This part joins a steel clip on a car's door mirror to the ball joint of a small mirror head. Measure from the middle of the clip's outer web face, with Z = 0 at the ceiling of its throat, which must stay open below. Its upper leg lies at Z = 1 to 2.2, reaches Y = 11.5, and is 22 mm wide, or 20.8 beyond Y = 2.5. It has a 2.5 mm hole at (0, 6.7) and two threaded collars, 6.2 mm outside, at (±6.25, 6.7) down to Z = 0. M5 screws enter them from above. The head's socket grips a 7 mm ball centred at (39.6, 19, 14.2). Its 7 mm mouth lies 2.5 mm below, and the head tilts 15° each way from an axis leaning 12° towards the clip. Aiming puts up to 0.2 N m on the ball. Expect -30 to 70 °C and rain; 100,000 a year.

With 100,000 a year and a hole in the clip to lock into, I mould the arm straight over the clip's upper leg. The pad is 3.2 mm thick, with 1 mm of plastic above and below the steel, and the melt fills the 2.5 mm hole as a key. Holes of 6.5 mm above the collars clear the screws.

From the pad a blade sweeps back to a tip of 3.3 mm radius at X = 46. There the post rises and leans 6.4 mm back to the ball.

The neck decides the material. It has to be slim to let the socket's mouth tilt, about 4.7 mm, and 0.2 N m then bends it with 20 MPa. Glass-filled PBT takes that at 70 °C. A 1 mm blend under the ball and 0.8 mm at the post's root soften the corners. Round-nosed holes core out the ball from above and the post from below, so the thick spots don't sink.

CAD program (CadQuery, mm):

```python
"""Arm."""

import cadquery as cq
from math import cos, radians, sin, tan

DRAFT = 1.5  # of the mouldings
TAPER = tan(radians(DRAFT))
SCREW_D = 5
SCREW_SPACING = 12.5
SCREW_Y = 6.7
SCREW_XY = [(side * SCREW_SPACING / 2, SCREW_Y) for side in (-1, 1)]
SHEET = 1.2
CLIP_LENGTH = 22
CLIP_HEIGHT = 10.4
LOWER_LEG = 12
UPPER_LEG = 11.5
UPPER_WIDTH, SHOULDER = 20.8, 2.5  # the upper leg narrows at this depth to lie inside the pad
BEND_R = SHEET  # the tightest bend in stainless
LEG_CORNER_R = 2
COLLAR_D = SCREW_D + SHEET  # drawn from the upper leg and tapped
UNDER_LEG = 1  # height of the collars, and of the plastic round them
KEY_HOLE_D = 2.5  # the arm's plastic flows through it
CLIP_TOP = UNDER_LEG + SHEET
CLIP_BOTTOM = CLIP_TOP - CLIP_HEIGHT
ANVIL = CLIP_BOTTOM + SHEET  # the face that the screws press the lip onto
SKIN = 1  # plastic over the upper leg
ARM_THICK = CLIP_TOP + SKIN
ARM_EDGE_R = 1.2
PAD_HALF = CLIP_LENGTH / 2 + 0.4
PAD_FRONT = 2
PAD_CORNER_R = 2
PAD_CHAMFER = 0.3
PAD_HOLE_D = 6.5
SWEEP_START = 3.5  # y at which the hollow front edge leaves the pad
FRONT_ANGLE, BACK_ANGLE = 3, 8.5  # of the blade's edges at the tip
TIP = cq.Vector(46, 19, 0)
TIP_R = 3.3
POST = [  # x, y, z from the tip; half length, half width
    (0, 0, 0, 3.3, 3.3), (0, 0, 1.5, 3.4, 3.4), (-0.8, 0, 3.2, 3.6, 3.3), (-2.3, 0, 5.5, 3.7, 3.1), (-4.0, 0, 8.5, 3.4, 2.7),
    (-5.2, 0, 10.5, 2.8, 2.4), (-6.0, 0, 12, 2.3, 2.3), (-6.4, 0, 13.5, 2.3, 2.3)]
POST_ROOT_R = 0.8
NECK_R = 1  # blends the post into the ball
BALL = TIP + cq.Vector(-6.4, 0, 14.2)
BALL_D = 7
BALL_FLAT = 2.7  # above its centre
BALL_CORE_D, BALL_CORE_DEPTH = 2, 4  # cores out the ball from above
POST_CORE_X, POST_CORE_D, POST_CORE_DEPTH = -1.6, 2.8, 6.5  # cores out the post from below


def flowing(origin, rows):
    """A smooth body through level ellipses."""
    wires = [
        cq.Wire.makeEllipse(a, b, origin + cq.Vector(x, y, z), cq.Vector(0, 0, 1), cq.Vector(1, 0, 0))
        for x, y, z, a, b in rows
    ]
    return cq.Workplane(obj=cq.Solid.makeLoft(wires))


def core_pin(origin, direction, d, depth):
    """The room that a drafted, round-nosed pin leaves along the direction."""
    pin = cq.Solid.makeCone(d / 2 + depth * TAPER, d / 2, depth, origin, direction)
    return cq.Workplane(obj=pin).edges(cq.selectors.RadiusNthSelector(0)).fillet(d / 3)


def make_clip():
    outer_r = BEND_R + SHEET
    clip = (
        cq.Workplane("YZ")
        .moveTo(LOWER_LEG, CLIP_BOTTOM)
        .lineTo(outer_r, CLIP_BOTTOM)
        .tangentArcPoint((0, CLIP_BOTTOM + outer_r), relative=False)
        .lineTo(0, CLIP_TOP - outer_r)
        .tangentArcPoint((outer_r, CLIP_TOP), relative=False)
        .lineTo(UPPER_LEG, CLIP_TOP)
        .lineTo(UPPER_LEG, UNDER_LEG)
        .lineTo(SHEET + BEND_R, UNDER_LEG)
        .tangentArcPoint((SHEET, UNDER_LEG - BEND_R), relative=False)
        .lineTo(SHEET, ANVIL + BEND_R)
        .tangentArcPoint((SHEET + BEND_R, ANVIL), relative=False)
        .lineTo(LOWER_LEG, ANVIL)
        .close()
        .extrude(CLIP_LENGTH / 2, both=True)
    )
    shoulders = (
        cq.Workplane(origin=(0, SHOULDER, UNDER_LEG))
        .pushPoints([(side * (CLIP_LENGTH + UPPER_WIDTH) / 4, 0) for side in (-1, 1)])
        .box((CLIP_LENGTH - UPPER_WIDTH) / 2, UPPER_LEG, SHEET, centered=(True, False, False))
    )
    clip = (
        clip.cut(shoulders)
        .edges("|Z")
        .filter(lambda edge: edge.Center().y > SCREW_Y)
        .fillet(LEG_CORNER_R)
    )
    # Tapped collars, and the key hole between them
    collars = cq.Workplane().pushPoints(SCREW_XY).circle(COLLAR_D / 2).extrude(UNDER_LEG)
    threads = cq.Workplane().pushPoints(SCREW_XY).circle(SCREW_D / 2).extrude(CLIP_TOP)
    key_hole = cq.Workplane().center(0, SCREW_Y).circle(KEY_HOLE_D / 2).extrude(CLIP_TOP)
    return clip.union(collars).cut(threads).cut(key_hole)


def screw_openings():
    """Through the pad: the collars' threads, and the gaps round the screws above them."""
    threads = cq.Workplane().pushPoints(SCREW_XY).circle(SCREW_D / 2).extrude(CLIP_TOP)
    gaps = cq.Workplane(origin=(0, 0, CLIP_TOP)).pushPoints(SCREW_XY).circle(PAD_HOLE_D / 2).extrude(SKIN)
    return threads.union(gaps)


def tip_point(angle):
    """A point on the blade's round tip."""
    return (TIP.x + TIP_R * cos(radians(angle)), TIP.y + TIP_R * sin(radians(angle)))


def arm_body():
    """The arm before the clip and the screws take their room in it."""
    front = tip_point(FRONT_ANGLE - 90)
    back = tip_point(BACK_ANGLE + 90)
    corner = (-PAD_HALF, back[1] - (back[0] + PAD_HALF) * tan(radians(BACK_ANGLE)))
    ball_top = BALL + cq.Vector(0, 0, BALL_FLAT)

    post = (
        flowing(TIP, POST)
        .faces("<Z")
        .edges()
        .fillet(ARM_EDGE_R)
        .union(cq.Workplane(origin=BALL).sphere(BALL_D / 2))
    )
    # The neck is the only edge that lies wholly within the height of the ball's lower half
    post = (
        post.edges()
        .filter(lambda edge: edge.BoundingBox().zmin > BALL.z - BALL_D / 2 and edge.BoundingBox().zmax < BALL.z)
        .fillet(NECK_R)
        .cut(cq.Workplane(origin=ball_top).rect(2 * BALL_D, 2 * BALL_D).extrude(BALL_D))
    )

    # Pad and swept blade
    arm = (
        cq.Workplane()
        .moveTo(*back)
        .threePointArc(tip_point((FRONT_ANGLE + BACK_ANGLE) / 2), front)
        .tangentArcPoint((PAD_HALF, SWEEP_START), relative=False)
        .lineTo(PAD_HALF, PAD_FRONT)
        .lineTo(-PAD_HALF, PAD_FRONT)
        .lineTo(*corner)
        .close()
        .extrude(ARM_THICK)
        .edges("|Z")
        .edges(cq.selectors.NearestToPointSelector((corner[0], corner[1], ARM_THICK / 2)))
        .fillet(PAD_CORNER_R)
    )
    arm = (
        arm.faces("|Z")
        .edges()
        .filter(lambda edge: edge.Center().y > SHOULDER)
        .fillet(ARM_EDGE_R)
    )
    bevel = (
        cq.Workplane("YZ")
        .polyline([
            (PAD_FRONT - PAD_CHAMFER, ARM_THICK - 2 * PAD_CHAMFER),
            (PAD_FRONT + 2 * PAD_CHAMFER, ARM_THICK + PAD_CHAMFER),
            (PAD_FRONT - PAD_CHAMFER, ARM_THICK + PAD_CHAMFER),
        ])
        .close()
        .extrude(CLIP_LENGTH, both=True)
    )
    arm = arm.cut(bevel).union(post)
    # Root of the post, on the side of the pad
    arm = arm.edges(
        cq.selectors.BoxSelector(
            (TIP.x - 5, TIP.y - 5, ARM_THICK - ARM_EDGE_R),
            (TIP.x, TIP.y + 5, ARM_THICK + 0.5),
        )
    ).fillet(POST_ROOT_R)
    # Filling under the upper leg, up to the web
    filling = cq.Workplane(origin=(0, SHEET / 2, 0)).box(
        CLIP_LENGTH, PAD_FRONT, UNDER_LEG, centered=(True, False, False)
    )
    # Cored holes
    post_core = core_pin(TIP + cq.Vector(POST_CORE_X, 0, 0), cq.Vector(0, 0, 1), POST_CORE_D, POST_CORE_DEPTH)
    ball_core = core_pin(ball_top, cq.Vector(0, 0, -1), BALL_CORE_D, BALL_CORE_DEPTH)
    return arm.union(filling).cut(post_core).cut(ball_core)


result = arm_body().cut(make_clip()).cut(screw_openings())
```
